Five live copper terminals, 1 mm thick, leave a rectifier's earthed metal pocket through this part, which must seal the pocket and hold each terminal against a 40 N pull. Heights are from the module's back: soft gel fills the pocket to 15 mm, the rim and the tops of two screw bosses are at 30 mm and must stay clean, and the pocket is 60 × 57.4 mm at the rim with walls sloping in by 1.8°. The terminals' outer faces are 23 mm either side of the centreline, and their shoulders, at least 2 mm wide on each side, face up at 21 mm; the surface path from terminal to wall must be 5 mm or more, the gel must have room to swell up to 125 °C, and 50,000 modules a year are filled.

A liquid that sets hard is the simple way to seal round five blades at once, so this is a mineral-filled epoxy, poured under vacuum with the pocket upward.

It is 9 mm deep, up to 24 mm. That puts 3 mm of resin over the shoulders, where a 40 N pull on the smallest pair, 4 mm², presses with 10 MPa.

The resin climbs walls, bosses and blades by about 2.5 mm and so ends 3.5 mm below the boss tops, which stay bare for the screws. The climb also lengthens the surface path from blade to wall to 8 mm; a flat surface would give 5.5 mm.

It is cured at 130 °C, hotter than the gel ever gets afterwards. The gel has then already swollen, and on cooling it draws back and leaves itself room.

The model, in CadQuery:

```python
"""Potting. Hard epoxy over the gel takes the pull of the wires; it climbs the walls and each blade."""

from math import radians, sqrt, tan
import cadquery as cq

HEIGHT = 30
CORE_DRAFT = 1.8
POCKET_L, POCKET_W, POCKET_R = 60, 57.4, 1.3  # leaves 5.5 of air between a blade and the side wall
HOLE_SPAN = 54
BOSS_D = 8.8
LUG_W, LUG_T, LUG_OUT, CORNER_R = 8, 1, 25, 0.8  # a finger can bend a blade: the installer supports the cables
LUG_PITCH, OVER_ROWS = 16, 46
AC_SHANK, DC_SHANK, SHANK_COVER = 12, 18, 3  # the shoulders lock in the resin
GEL_Z = 15
RESIN_BELOW_RIM, MENISCUS_R, MENISCUS_LIP = 6, 2.5, 0.2  # gives 8 of creepage from a blade to the side wall
RESIN_Z = HEIGHT - RESIN_BELOW_RIM
TIP_Z = HEIGHT + LUG_OUT
SHANK_Z = RESIN_Z - SHANK_COVER
BLADE_Y = (OVER_ROWS - LUG_T) / 2
PHASE_X = (-LUG_PITCH, 0, LUG_PITCH)
AC_LUGS = [(x, -BLADE_Y) for x in PHASE_X]
PLUS_LUG, MINUS_LUG = (LUG_PITCH, BLADE_Y), (-LUG_PITCH, BLADE_Y)
BLADE_X, PAD_X = LUG_W / 2, AC_SHANK / 2
INNER_X = DC_SHANK - PAD_X


def draft_inset(z):
    """How far the draft brings a wall in from its line at the rim."""
    return (HEIGHT - z) * tan(radians(CORE_DRAFT))


def pocket(bottom, top):
    """The room for the bridge; a boss bulges into it from each end wall."""
    room = (
        cq.Workplane("XY", origin=(0, 0, top))
        .rect(POCKET_L - 2 * draft_inset(top), POCKET_W - 2 * draft_inset(top))
        .extrude(bottom - top, taper=CORE_DRAFT)
    )
    low_r, top_r = (BOSS_D / 2 + draft_inset(z) for z in (bottom, top))
    boss_plane = cq.Workplane("YZ", origin=(HOLE_SPAN / 2, 0, 0))
    web = (
        boss_plane
        .polyline([(-low_r, bottom), (low_r, bottom), (top_r, top), (-top_r, top)])
        .close()
        .extrude((POCKET_L - HOLE_SPAN) / 2)
    )
    nose = (
        boss_plane
        .polyline([(0, bottom), (low_r, bottom), (top_r, top), (0, top)])
        .close()
        .revolve(180, (0, 0), (0, 1))
    )
    boss = web.union(nose)
    return (
        room.cut(boss)
        .cut(boss.mirror("YZ"))
        .edges()
        # the upright edges of the end walls
        .filter(lambda e: abs(e.Center().x) > HOLE_SPAN / 2 + 1 and bottom + 1 < e.Center().z < top - 1)
        .fillet(POCKET_R)
    )


def lug(at, left_x, right_x):
    """The shank and blade of a lug, from the gel to the tip."""
    x, y = at
    return (
        cq.Workplane("XZ", origin=(x, y, 0))
        .polyline([
            (left_x, GEL_Z), (right_x, GEL_Z),
            (right_x, SHANK_Z), (BLADE_X, SHANK_Z), (BLADE_X, TIP_Z),
            (-BLADE_X, TIP_Z), (-BLADE_X, SHANK_Z), (left_x, SHANK_Z),
        ])
        .close()
        .extrude(LUG_T / 2, both=True)
        .edges("|Y")
        .edges("not <Z")
        .fillet(CORNER_R)
    )


def placed_lugs():
    return [
        *(lug(at, -PAD_X, PAD_X) for at in AC_LUGS),
        lug(PLUS_LUG, -INNER_X, PAD_X),
        lug(MINUS_LUG, -PAD_X, INNER_X),
    ]


def fill(bottom, top):
    """The pocket between two levels, less the lugs."""
    layer = pocket(bottom, top)
    for placed in placed_lugs():
        layer = layer.cut(placed)
    return layer


inset = draft_inset(RESIN_Z) + MENISCUS_LIP
wall_x, wall_y = POCKET_L / 2 - inset, POCKET_W / 2 - inset
boss_x, boss_r = HOLE_SPAN / 2, BOSS_D / 2 + inset
boss_y = sqrt(boss_r**2 - (wall_x - boss_x) ** 2)  # where the boss meets the end wall

collars = (
    cq.Workplane("XY", origin=(0, 0, RESIN_Z))
    .pushPoints([*AC_LUGS, PLUS_LUG, MINUS_LUG])
    .rect(LUG_W + 2 * MENISCUS_LIP, LUG_T + 2 * MENISCUS_LIP)
    .extrude(RESIN_BELOW_RIM)
    .edges("|Z")
    .fillet(MENISCUS_LIP)
)
air = (
    cq.Workplane("XY", origin=(0, 0, RESIN_Z))
    .moveTo(wall_x, boss_y)
    .lineTo(wall_x, wall_y)
    .lineTo(-wall_x, wall_y)
    .lineTo(-wall_x, boss_y)
    .threePointArc((boss_r - boss_x, 0), (-wall_x, -boss_y))
    .lineTo(-wall_x, -wall_y)
    .lineTo(wall_x, -wall_y)
    .lineTo(wall_x, -boss_y)
    .threePointArc((boss_x - boss_r, 0), (wall_x, boss_y))
    .close()
    .extrude(RESIN_BELOW_RIM)
    .edges("|Z")
    .fillet(POCKET_R + MENISCUS_R)
    .cut(collars)
    .faces("<Z")
    .edges()
    .fillet(MENISCUS_R)
)

result = fill(GEL_Z, RESIN_Z + MENISCUS_R).cut(air)
```
